This is the outer body of a folding propeller blade for an anticlockwise rotor, formed round a ready-made core of glass-filled nylon a third of the blade's thickness. The pivot is 45 mm from the shaft and the rotor's radius is 711 mm. At the pivot it takes a bronze bush, 16 mm outside and 12 mm long, and lies between two 30 mm washers 14 mm apart; a block on the hub begins 23 mm inboard of the pivot. The core stands on 3 mm pips, 190, 360 and 520 mm from the pivot. At 2,600 rpm the blade gives about 275 N of lift and, at 0.38 kg, pulls outward with 8 kN. Sun, grit and crop chemicals wear it, and 1,600 are wanted a year.

I mould it in PA6-GF30, the core's own material, so that the second shot fuses with the first. A solid 14 mm section would sink and leave voids; with the core inside, each shot is about 5 mm thick at most places.

The root is 14 mm high and rounded at 20 mm radius about the pivot, which leaves 3 mm to the hub's block. Beside the bush, 24 × 14 mm of section carries 8 kN at 24 MPa. That is the pull alone. The lift bends the root too: 275 N, centred about 450 mm from the pivot, would make 124 N m and 158 MPa there if the blade stayed straight, and moist PA6-GF30 breaks at about 110 MPa. The blade bends upward and the pull then takes off much of this, but how much is not yet shown: the root's strain must be measured in a spin test at full lift before the blade flies. The hole is 15.96 mm, to grip the bush.

From the root the section flows into an aerofoil, so only a small step is left where the pull is greatest: about 0.4 mm on each face, 30 mm from the pivot, and more at the root's square corners. The mould must blend it with a radius. The chord is 96 mm at 128 mm from the pivot and 22 mm at the tip. The pitch falls from 19° to 7°, because the outer part moves faster. The section is thickest near its leading edge: mass carried forward works against flutter, which still needs a spin test.

CAD program (CadQuery, mm):

```python
"""Blade. The second shot, of the same nylon, fuses with the core."""

from math import radians, tan
import cadquery as cq

ROTOR_R, BLADE_PIVOT = 711, 45
ROOT_T = 14
ROOT_R = 20
ROOT_L = 30
BLADE_BUSH_D = 16
CHORD, ARCH = (0, 0.004, 0.12, 0.35, 0.7, 0.996, 1), (0, 0.02, 0.8, 1.4, 1.1, 0.02, 0)  # control points of a section
BELLY, TRAILING_EDGE = (0, 0.6, 0.85, 0.35, 0.1, 0, 0), (0, 0, 0, 0, 0.3, 0.8, 0)
NECK = (0, 0.7, 0.46, 0.46, 0.46, 0.7, 0)  # the blunt section that runs out of the root
BLADE = [  # from the pivot: place, leading edge, trailing edge, pitch, thickness, rise, camber, share of the neck's section
    (27, 19, -19, 0, 13.6, 0, 0, 1), (36, 20, -21, 2, 13.6, 0, 0.3, 0.85), (48, 22, -28, 8, 13.4, 1, 1.2, 0.5), (64, 25, -41, 14, 13.2, 2, 2.4, 0.2),
    (88, 29, -53, 18, 13, 3, 3.3, 0), (128, 32, -58, 19, 12.5, 4, 3.5, 0), (190, 33, -56, 17, 11.5, 4, 3.5, 0), (280, 32, -48, 14, 10, 4, 3, 0),
    (380, 29, -40, 11, 8.2, 3, 2.4, 0), (480, 25, -34, 9, 6.4, 2, 1.8, 0), (560, 20, -31, 8, 5, 0, 1.4, 0), (610, 14, -31, 7, 4, -2, 1.1, 0),
    (642, 3, -33, 7, 3, -3, 0.8, 0), (ROTOR_R - BLADE_PIVOT - 1, -14, -36, 7, 2.2, -4, 0.5, 0)]
CORE_SHARE, CORE_MARGIN = 0.33, 2.5  # of the blade's thickness, and round its root
CORE_PLAN = [(20, 15), (20, -14), (64, -25), (128, -29), (280, -17), (540, 2), (540, 17), (380, 26), (280, 29), (128, 29), (88, 26)]
CORE_PIPS, PIP_D, PIP_COVER = [(190, 12), (360, 12), (520, 10)], 3, 0.8  # they centre the core in the second mould, and leave no mark on top


def boss(x, y, tip, root, d):
    """A moulded post, d across at its tip, with half a degree of draft."""
    height = abs(root - tip)
    return cq.Workplane(obj=cq.Solid.makeCone(
        d / 2, d / 2 + height * tan(radians(0.55)), height, cq.Vector(x, y, tip), cq.Vector(0, 0, root - tip)))


def airfoil(x, lead, trail, pitch, thick, rise, camber, blunt, share=1):
    """A cambered section across the blade, or that share of its thickness."""
    ys = [lead + (trail - lead) * c for c in CHORD]
    halves = [blunt * thick * neck + (1 - blunt) * (thick * belly + edge) for neck, belly, edge in zip(NECK, BELLY, TRAILING_EDGE)]
    curves = [
        cq.Edge.makeBezier([
            cq.Vector(x, y, rise + y * tan(radians(pitch)) + camber * arch + way * share * half)
            for y, arch, half in zip(ys, ARCH, halves)][::way])
        for way in (1, -1)]
    return cq.Wire.assembleEdges(curves)


def blade_skin(share=1):
    return cq.Solid.makeLoft([airfoil(*row, share) for row in BLADE])


def root_outline(inset=0, z=0):
    r, end = ROOT_R - inset, ROOT_L - inset
    return (
        cq.Workplane("XY", origin=(0, 0, z))
        .moveTo(0, r)
        .threePointArc((-r, 0), (0, -r))
        .lineTo(end, -r)
        .lineTo(end, r)
        .close()
    )


def blade_body():
    """About its pivot, for a rotor that turns anticlockwise. It is solid, for stiffness in twist, and pulls 8 kN at 2600 rpm."""
    root = root_outline().extrude(ROOT_T / 2, taper=0.6).mirror("XY", union=True)
    bush = cq.Workplane("XY", origin=(0, 0, -ROOT_T / 2)).circle((BLADE_BUSH_D - 0.04) / 2).extrude(ROOT_T)
    return cq.Workplane(obj=blade_skin()).union(root).cut(bush)


def core_with_pips():
    plan = cq.Workplane("XY", origin=(0, 0, -2 * ROOT_T)).polyline(CORE_PLAN).close().extrude(4 * ROOT_T)
    half = CORE_SHARE * ROOT_T / 2 + 0.1
    core = (
        cq.Workplane(obj=blade_skin(CORE_SHARE))
        .intersect(plan)
        .union(root_outline(CORE_MARGIN, -half).extrude(2 * half))
    )
    skin = blade_skin()
    for x, y in CORE_PIPS:
        line = cq.Edge.makeLine(cq.Vector(x, y, -50), cq.Vector(x, y, 50))
        heights = [v.Z for v in line.intersect(skin).Vertices()]
        under, top = min(heights), max(heights)
        for tip in (under - 1, top - PIP_COVER):
            core = core.union(boss(x, y, tip, (under + top) / 2, PIP_D))
    return core


result = blade_body().cut(core_with_pips())
```
